Design the connection between a suction cup and the square rail above it on a vacuum lifter. It pulls the cup's plate against the rail and leads the cup's air into the rail.

Depths are below the rail's top face:
- A 21 × 26 × 1.5 mm sealing washer lies on that face.
- A bush with 21.5 mm bore lines the rail; its 12 mm cross hole is at 15.9 mm, facing front and back. Its foot stands out below the rail, down to 38.4 mm, and a second such washer lies between it and the cup plate.
- The aluminium cup plate starts at 39.9 mm, with a G1/2 thread down to 53.4 mm, where a dirt screen sits.
- Load: 98 N at proof, besides the clamp.
- Airtight to the outside at -75 kPa; air must pass at any final angle.
- It must come undone from above, with other equipment as near as 18 mm to its axis.
- 450 a year.

One screw can do both jobs if it is hollow. I turn it from 25.4 mm hexagon bar in 6061-T6. Its weakest section is the 107 mm² left at the cross hole, where the load adds under 1 MPa. The clamp counts for far more: 35 Nm draws the screw up with about 8.4 kN (torque / (0.2 × 21 mm)), which is 78 MPa there, and under 100 MPa with the twist. The bar yields at 240 MPa, so steel would only add mass.

The shank is 54 mm long. Its last 18 mm carry the G1/2 thread, of which 12.6 mm engages the plate, and the tip stops 0.9 mm short of the screen. A 10 mm bore rises 42 mm from the tip and ends below the head, which stays solid and airtight.

An 8 mm cross hole meets the bore level with the bush's own hole. There the shank is waisted to 18 mm, leaving a ring of air 1.75 mm wide, so the angle at which the screw tightens doesn't matter. A full-diameter neck, 5 mm long under the head, centres it in the bush.

The model, in CadQuery:

```python
"""Hollow screw. Holds a cup to its rail and joins their air; the origin is under the head."""

from math import cos, radians, tan
import cadquery as cq

G12_D = 20.955
DRILL_POINT = 118
TUBE = 31.75
FRAME_Z = 66
RAIL_TOP = FRAME_Z + TUBE / 2
SEALING_RING = (21, 26, 1.5)  # DIN 7603 A 21 x 26
BANJO_AF, BANJO_HEAD, BANJO_CROWN, BANJO_BEVEL = 25.4, 5, 25, 1.4
BANJO_Z = RAIL_TOP + SEALING_RING[2]
BANJO_LENGTH, BANJO_THREAD, BANJO_NECK, BANJO_WAIST = 54, 18, 5, 18
BANJO_BORE = 10
BANJO_DEPTH = 42
BANJO_CROSS = 8

corner, thread_end = BANJO_AF / 2 / cos(radians(30)), BANJO_THREAD - BANJO_LENGTH

crown = (
    cq.Workplane("XZ")
    .polyline([(BANJO_CROWN / 2, BANJO_HEAD), (corner + 0.2, BANJO_HEAD - BANJO_BEVEL), (corner + 0.2, BANJO_HEAD)])
    .close()
    .revolve(360, (0, 0, 0), (0, 1, 0))
)
head = cq.Workplane("XY").polygon(6, 2 * corner).extrude(BANJO_HEAD).cut(crown)

shaft = (
    cq.Workplane("XY")
    .circle(G12_D / 2)
    .extrude(-BANJO_NECK)
    .faces("<Z")
    .workplane()
    .circle(BANJO_WAIST / 2)
    .extrude(-BANJO_NECK - thread_end)
    .faces("<Z")
    .workplane()
    .circle(G12_D / 2)
    .extrude(BANJO_THREAD)
    .faces("<Z")
    .edges()
    .chamfer(1.2)
)

# the blind bore, with the drill's point
point = BANJO_BORE / 2 / tan(radians(DRILL_POINT / 2))
bore_end = BANJO_DEPTH - BANJO_LENGTH
bore = (
    cq.Workplane("XZ")
    .polyline([(0, -BANJO_LENGTH), (BANJO_BORE / 2, -BANJO_LENGTH), (BANJO_BORE / 2, bore_end), (0, bore_end + point)])
    .close()
    .revolve(360, (0, 0, 0), (0, 1, 0))
)

# the cross bore, right through the waist
cross = (
    cq.Workplane("XZ", origin=(0, 0, FRAME_Z - BANJO_Z))
    .circle(BANJO_CROSS / 2)
    .extrude(BANJO_WAIST / 2 + 1, both=True)
)

result = head.union(shaft).cut(bore).cut(cross)
```
